The screw of a small wooden nutcracker needs something to turn it by. Datum: the top of the screw, on its vertical axis.

The screw's plain end is 11.9 mm across and 13 mm long, with a 1.9 mm cross hole 5 mm below the top for a 2 × 14 mm pin driven from the back. At the lowest position, the crossbar underneath has its top 27.6 mm below the datum, and fingers must still pass over it. Two posts stand with their inner faces 102 mm from the axis; leave room for knuckles.

An ordinary walnut takes up to 1.5 N m, and finger and thumb should push no more than 30 N each. A hard one takes 2.4 N m. It should look turned, like the rest, and feel smooth. The yearly number is 3,000.

Finger effort sets the length. Two knobs centred 28.5 mm from the axis turn 1.5 N m into 1,500 / 57 = 26 N each. The whole handle is 76 mm long, which leaves 64 mm to each post for knuckles.

It is turned from beech dowel: a 20 mm barrel in the middle, waists of about 14 mm and knobs of about 19 mm, all in smooth curves. Fine grooves ring the barrel and knobs.

The barrel is drilled from below with a 12 mm socket, 13 mm deep. That leaves 7 mm of wood above the screw and, level with the barrel's axis, about 3.6 mm beside it at the groove. Glue on about 12 mm of socket carries 2,400 / (2π × 6² × 12), or 0.9 MPa. A 1.9 mm hole through the back wall only lets the pin lock the screw as well, and the front stays unmarked. The underside clears the crossbar by 14.6 mm at the lowest point.

The model, in OpenSCAD:

```openscad
// Handle. The origin is on its own axis, 3 mm below the top of the screw; +Y is the back.

$fn = 96;

HANDLE_L = 76;
HANDLE_D = 20;
HANDLE_END_D = 11;
// corners of the outline: along, radius
BARREL = [9, HANDLE_D / 2];
WAIST = [19, 6.3];
KNOB = [28.5, 10.4];
BARREL_R = 16;
WAIST_R = 11;
KNOB_R = 9;
END_R = 1;
RING_R = 0.5;  // fine rings round the barrel and the knobs
RINGS = [[0, 10.1], [KNOB.x, 9.6], [-KNOB.x, 9.6]];  // along, radius to their centres
SOCKET_D = 12;
SOCKET_DEPTH = 13;
PIN_HOLE = 1.9;
PIN_DOWN = 5;
PIN_Z = SOCKET_DEPTH - HANDLE_D / 2 - PIN_DOWN;  // from the handle's axis

ARC_STEPS = 10;  // segments in each rounded corner
RING_FN = 24;
eps = 0.01;

// The arc of radius r that rounds corner b, on the way from a to c.
function fillet(a, b, c, r) =
    let (
        u = (a - b) / norm(a - b),
        v = (c - b) / norm(c - b),
        half_angle = acos(u * v) / 2,
        centre = b + (u + v) / norm(u + v) * r / sin(half_angle),
        from = b + u * r / tan(half_angle) - centre,
        to = b + v * r / tan(half_angle) - centre,
        start = atan2(from.y, from.x),
        turn = atan2(to.y, to.x) - start,
        sweep = turn - 360 * round(turn / 360)
    )
    [for (i = [0 : ARC_STEPS])
        let (angle = start + sweep * i / ARC_STEPS)
        centre + r * [cos(angle), sin(angle)]];

// The handle's outline from end to end, as (along, radius), closed along the axis.
function handle_outline() =
    let (
        corners = [
            [-BARREL.x, BARREL.y], BARREL, WAIST, KNOB,
            [HANDLE_L / 2, HANDLE_END_D / 2], [HANDLE_L / 2, 0]
        ],
        radii = [BARREL_R, WAIST_R, KNOB_R, END_R],
        half = [
            for (i = [1 : len(radii)])
                each fillet(corners[i - 1], corners[i], corners[i + 1], radii[i - 1]),
            [HANDLE_L / 2, 0]
        ]
    )
    concat([for (i = [len(half) - 1 : -1 : 0]) [-half[i].x, half[i].y]], half);

// Radius runs along x and the handle's length along y, ready to revolve.
module profile() {
    difference() {
        polygon([for (p = handle_outline()) [p.y, p.x]]);
        for (ring = RINGS)
            translate([ring.y, ring.x])
                circle(r = RING_R, $fn = RING_FN);
    }
}

module socket() {
    translate([0, 0, -HANDLE_D / 2 - eps])
        cylinder(d = SOCKET_D, h = SOCKET_DEPTH + eps);
}

// the pin hole goes through the +Y wall only
module pin_hole() {
    translate([0, 0, PIN_Z])
        rotate([-90, 0, 0])
            cylinder(d = PIN_HOLE, h = HANDLE_D);
}

module handle() {
    difference() {
        rotate([0, 90, 0])
            rotate_extrude()
                profile();
        socket();
        pin_hole();
    }
}

handle();
```
